Heights are from the robot plate.

- Job: air cylinder and jaw guide of a three-jaw gripper; 600 a year.
- Plate: three M4 bolts from above on a 63.5 circle, 52 spigot 2 high, 4 mm pin on a 62 circle.
- Piston: 50 bore, stops at 32.5, hollow 28 across down to 22.2. Its seal, 50.6 across, enters from below.
- Cap: 52 seat up to 9.8. Retaining ring 52 × 2 from 2.5.
- Bush: 22 r6, from 26.3 to 36.3, for the 16 piston rod; rod seal 20 × 2.5 below it. Both enter from above.
- Jaws: three at 120°, sliding at 36.5; feet 19.7 × 5.93, necks 9.93 wide, tips out to 42.5 radius; 22 wedge hub between.
- Cover: at 50.5, three M3 on a 39 circle.
- M5 air fittings at 11 and 31.2 on one side; switch T-grooves (3.8 mouth, 5.4 inside, 3.8 deep) on the others.
- Loads: 0.7 MPa; 10.4 N m per jaw.
- Splashes must drain.

The switch grooves and the flats for the fittings run straight, so I put them in an extruded 6061-T6 profile. Each blank is sawn, hollowed, turned from both ends and milled. Below the head the corners are turned away to a 70 mm barrel; the head keeps them, out to 42.5 mm, to carry the jaws to their tips.

Hard anodising gives the T-slots a wearing face. They are 10 mm wide at the neck and 20 × 6 mm at the foot. The 25 mm wedge pocket has its floor level with them, so water runs out through the guides.

A 4 mm wall divides pocket and cylinder. From it hangs a 27 mm boss for bush and seal, which takes no height from the head. The bush seat is 22 M7, because its grip alone holds the seal against the air.

The lower port opens into a 51.1 mm relief, so the piston's seal passes without touching the drilling. The ring groove has 2.5 mm of metal behind it: 1.5 kN shears it at about 3.4 MPa.

The part in CadQuery (millimetres):

```python
"""Body."""

from math import acos, cos, degrees, radians, sin, tan
import cadquery as cq

BORE = 50
JAWS = 3
JAW_ANGLES = [90 + k * 360 / JAWS for k in range(JAWS)]
SIDE_ANGLES = [a - 180 / JAWS for a in JAW_ANGLES]  # midway between the jaws
EDGE = 0.4
STEP_FILLET = 0.5
MOUTH = 0.2  # chamfer at a hole's mouth
DRILL_POINT = 140
LEAD_L = 1.2  # lead-in wherever a seal slides on; each mouth clears its seal
SEAT_LEAD = 0.7
BORE_LEAD = 0.55
COVER_THREAD = (3, 0.5, 6, 7.2)  # M3
PORT_THREAD = (5, 0.8, 5.5, 7)  # M5 for an air fitting, whose gasket bears on the flat
DOWEL_HOLE = (4, 0.2, 6, 7)  # 4 H7 for a pin ISO 2338
BARREL_D = 70
BODY_H = 50.5
HEAD_H = 18.5
HEAD_Z = BODY_H - HEAD_H
CORNER_D = 85
FLAT_R, FLAT_TURN = 34.5, 15  # six flats, each turned this far from the middle of its side; they graze the barrel too
MOUNT_PCD, MOUNT_D = 63.5, 4.5  # clearance for M4, ISO 273
MOUNT_SEAT_D, MOUNT_SEAT_DEPTH = 8, 5  # takes the head of ISO 4762 M4
GROOVE_W, GROOVE_DEPTH, GROOVE_R = 5.4, 3.8, 0.4
GROOVE_MOUTH, GROOVE_LIP = 3.8, 0.9
GROOVE_ANGLES = [side + turn for side in SIDE_ANGLES[1:] for turn in (-FLAT_TURN, FLAT_TURN)]
DOWEL_PCD, DOWEL_ANGLE = 62, JAW_ANGLES[0]
PORTS = [(SIDE_ANGLES[0] - FLAT_TURN, 11), (SIDE_ANGLES[0] + FLAT_TURN, 31.2)]  # angle and height: to open, to shut
PORT_PASSAGE = 2.2
GUIDE_DEPTH = 14
GUIDE_Z = BODY_H - GUIDE_DEPTH
NECK_W = 10
FOOT_W, FOOT_H = 20, 6
POCKET_D = 25  # for the wedge; its floor is level with the guides and drains through them
BORE_TOP = 32.5
SEAT_D, SEAT_TOP = 52, 9.8  # holds the cap; its mouth is the centring recess, 52 H8
PORT_RELIEF_D, PORT_RELIEF_TOP = BORE + 2 * BORE_LEAD, 12.1  # the lower port opens here, clear of the piston seal on its way in
RING_GROOVE_D, RING_GROOVE_W, RING_Z = 55, 2.15, 2.5  # DIN 472 for a bore of 52, but nearer the face than its 4.5: the load is only 1.5 kN
BEARING_D, BEARING_Z, ROD_HOLE_D = 27, 22.5, 17
BUSH_L = 10
BUSH_SEAT_D = 21.99  # the middle of 22 M7: this grip alone backs the rod seal against the air, also when warm
BUSH_SUNK = 0.2  # under the pocket's floor, clear of the jaws
BUSH_Z = GUIDE_Z - BUSH_SUNK - BUSH_L
ROD_SEAT_D, ROD_SEAT_H = 20, 2.9  # of the rod seal; the bush closes it
ROD_SEAT_LEAD, ROD_SEAT_LEAD_L = 0.4, 0.8
COVER_PCD = 39
DOWN = (0, 0, -1)


def polar(r, angle):
    return (r * cos(radians(angle)), r * sin(radians(angle)))


def turned(tool, angle):
    return tool.rotate((0, 0, 0), (0, 0, 1), angle)


def point_length(d):
    return d / 2 / tan(radians(DRILL_POINT / 2))


def blind_hole(sizes, mouth=MOUTH):
    """What drill, chamfer and tap or reamer take away, down from z = 0."""
    d, under, depth, drilled = sizes
    core = (d - under) / 2
    return (
        cq.Workplane("XZ")
        .polyline([(0, 0), (d / 2 + mouth, 0), (d / 2, -mouth), (d / 2, -depth), (core, -depth), (core, -drilled),
                   (0, -drilled - point_length(2 * core))])
        .close()
        .revolve()
        .val()
    )


def port_plane(angle, z):
    return cq.Plane(origin=(*polar(FLAT_R, angle), z), normal=(*polar(1, angle), 0))


def flat_reach(d):
    """The angle from the middle of a flat to where it meets the circle of diameter d."""
    return degrees(acos(2 * FLAT_R / d))


CORNER_SPAN = 180 / JAWS - FLAT_TURN - flat_reach(CORNER_D)  # half the angle of a round corner
WAIST_SPAN = FLAT_TURN - flat_reach(BARREL_D)  # half the angle of the barrel's round between two flats


def head_outline():
    """Three round corners and three pieces of the barrel's round, joined by six flats."""
    waist_r, corner_r = BARREL_D / 2, CORNER_D / 2
    outline = cq.Workplane("XY").moveTo(*polar(waist_r, SIDE_ANGLES[0] - WAIST_SPAN))
    for a in SIDE_ANGLES:
        corner = a + 180 / JAWS
        if a != SIDE_ANGLES[0]:
            outline = outline.lineTo(*polar(waist_r, a - WAIST_SPAN))
        outline = (
            outline.threePointArc(polar(waist_r, a), polar(waist_r, a + WAIST_SPAN))
            .lineTo(*polar(corner_r, corner - CORNER_SPAN))
            .threePointArc(polar(corner_r, corner), polar(corner_r, corner + CORNER_SPAN))
        )
    return outline.close()


def sensor_groove():
    """One groove, on the +x side."""
    upright = (False, True, False)
    return (
        cq.Workplane("XY")
        .box(GROOVE_DEPTH - GROOVE_LIP, GROOVE_W, BODY_H, centered=upright)
        .edges("|Z")
        .fillet(GROOVE_R)
        .union(cq.Workplane("XY").box(2 * GROOVE_DEPTH, GROOVE_MOUTH, BODY_H, centered=upright))
        .translate((FLAT_R - GROOVE_DEPTH, 0, 0))
    )


def guide():
    """Foot and neck of one guide, from the axis towards +x."""
    foot, neck = FOOT_W / 2, NECK_W / 2
    return (
        cq.Workplane("YZ", origin=(0, 0, GUIDE_Z))
        .polyline([(-foot, 0), (foot, 0), (foot, FOOT_H), (neck + EDGE, FOOT_H), (neck, FOOT_H + EDGE), (neck, HEAD_H),
                   (-neck, HEAD_H), (-neck, FOOT_H + EDGE), (-neck - EDGE, FOOT_H), (-foot, FOOT_H)])
        .close()
        .extrude(CORNER_D)
    )


def bolt_seats():
    return (
        cq.Workplane("XY", origin=(0, 0, BODY_H - MOUNT_SEAT_DEPTH))
        .polarArray(MOUNT_PCD / 2 + MOUNT_SEAT_D / 2, SIDE_ANGLES[0], 360, JAWS)
        .slot2D(2 * MOUNT_SEAT_D, MOUNT_SEAT_D)
        .extrude(MOUNT_SEAT_DEPTH)
        .edges("<Z")
        .fillet(STEP_FILLET)
    )


def cylinder_profile():
    """Radius and height of the cap's seat with the ring's groove, the port's relief and the bore, from the rear."""
    ring_top = RING_Z + RING_GROOVE_W
    return [(SEAT_D / 2 + SEAT_LEAD, 0), (SEAT_D / 2, LEAD_L),
            (SEAT_D / 2, RING_Z), (RING_GROOVE_D / 2, RING_Z), (RING_GROOVE_D / 2, ring_top),
            (SEAT_D / 2 + SEAT_LEAD, ring_top), (SEAT_D / 2, ring_top + LEAD_L),
            (SEAT_D / 2, SEAT_TOP), (PORT_RELIEF_D / 2, SEAT_TOP),
            (PORT_RELIEF_D / 2, PORT_RELIEF_TOP), (BORE / 2, PORT_RELIEF_TOP + LEAD_L), (BORE / 2, BORE_TOP)]


def bearing_profile():
    """Radius and height of the seats of bush and rod seal, from the pocket's floor down."""
    floor = BUSH_Z - ROD_SEAT_H
    return [(BUSH_SEAT_D / 2 + EDGE, GUIDE_Z), (BUSH_SEAT_D / 2, GUIDE_Z - EDGE), (BUSH_SEAT_D / 2, BUSH_Z), (ROD_SEAT_D / 2 + ROD_SEAT_LEAD, BUSH_Z),
            (ROD_SEAT_D / 2, BUSH_Z - ROD_SEAT_LEAD_L), (ROD_SEAT_D / 2, floor), (ROD_HOLE_D / 2, floor), (ROD_HOLE_D / 2, BEARING_Z)]


# The head's outline over the whole height, turned down to the barrel below the head
body = head_outline().extrude(BODY_H).cut(
    cq.Workplane("XZ")
    .polyline([(BARREL_D / 2 - EDGE, 0), (CORNER_D, 0), (CORNER_D, HEAD_Z), (BARREL_D / 2, HEAD_Z), (BARREL_D / 2, EDGE)])
    .close()
    .revolve()
)

# Wedge pocket, the guides, and the open seats of the mounting bolts
body = body.cut(cq.Workplane("XY", origin=(0, 0, GUIDE_Z)).circle(POCKET_D / 2).extrude(HEAD_H))
for a in JAW_ANGLES:
    body = body.cut(turned(guide(), a))
body = body.cut(bolt_seats()).edges(">Z").chamfer(EDGE)

# Sensor grooves
for a in GROOVE_ANGLES:
    body = body.cut(turned(sensor_groove(), a))

# Cylinder and rod bearing; behind the retaining ring's groove a second lead-in takes up the cap's O-ring
body = body.cut(
    cq.Workplane("XZ")
    .polyline([(0, 0), *cylinder_profile(), (BEARING_D / 2, BORE_TOP), (BEARING_D / 2, BEARING_Z),
               *reversed(bearing_profile()), (0, GUIDE_Z)])
    .close()
    .revolve()
)

# Mounting holes, cover threads (their mouths clear the screws' heads), dowel hole
body = (
    body.copyWorkplane(cq.Workplane("XY", origin=(0, 0, BODY_H - MOUNT_SEAT_DEPTH)))
    .polarArray(MOUNT_PCD / 2, SIDE_ANGLES[0], 360, JAWS)
    .cskHole(MOUNT_D, MOUNT_D + 2 * MOUTH, 90)
)
for a in SIDE_ANGLES:
    body = body.cut(blind_hole(COVER_THREAD, EDGE).moved(cq.Location((*polar(COVER_PCD / 2, a), BODY_H))))
dowel_plane = cq.Plane(origin=(*polar(DOWEL_PCD / 2, DOWEL_ANGLE), 0), normal=DOWN)
body = body.cut(blind_hole(DOWEL_HOLE).moved(cq.Location(dowel_plane)))

# Air ports
for port in PORTS:
    plane = port_plane(*port)
    body = body.cut(blind_hole(PORT_THREAD).moved(cq.Location(plane)))
    body = body.cut(cq.Workplane(plane).circle(PORT_PASSAGE / 2).extrude(-(FLAT_R - BORE / 2 + 1)))

result = body
```
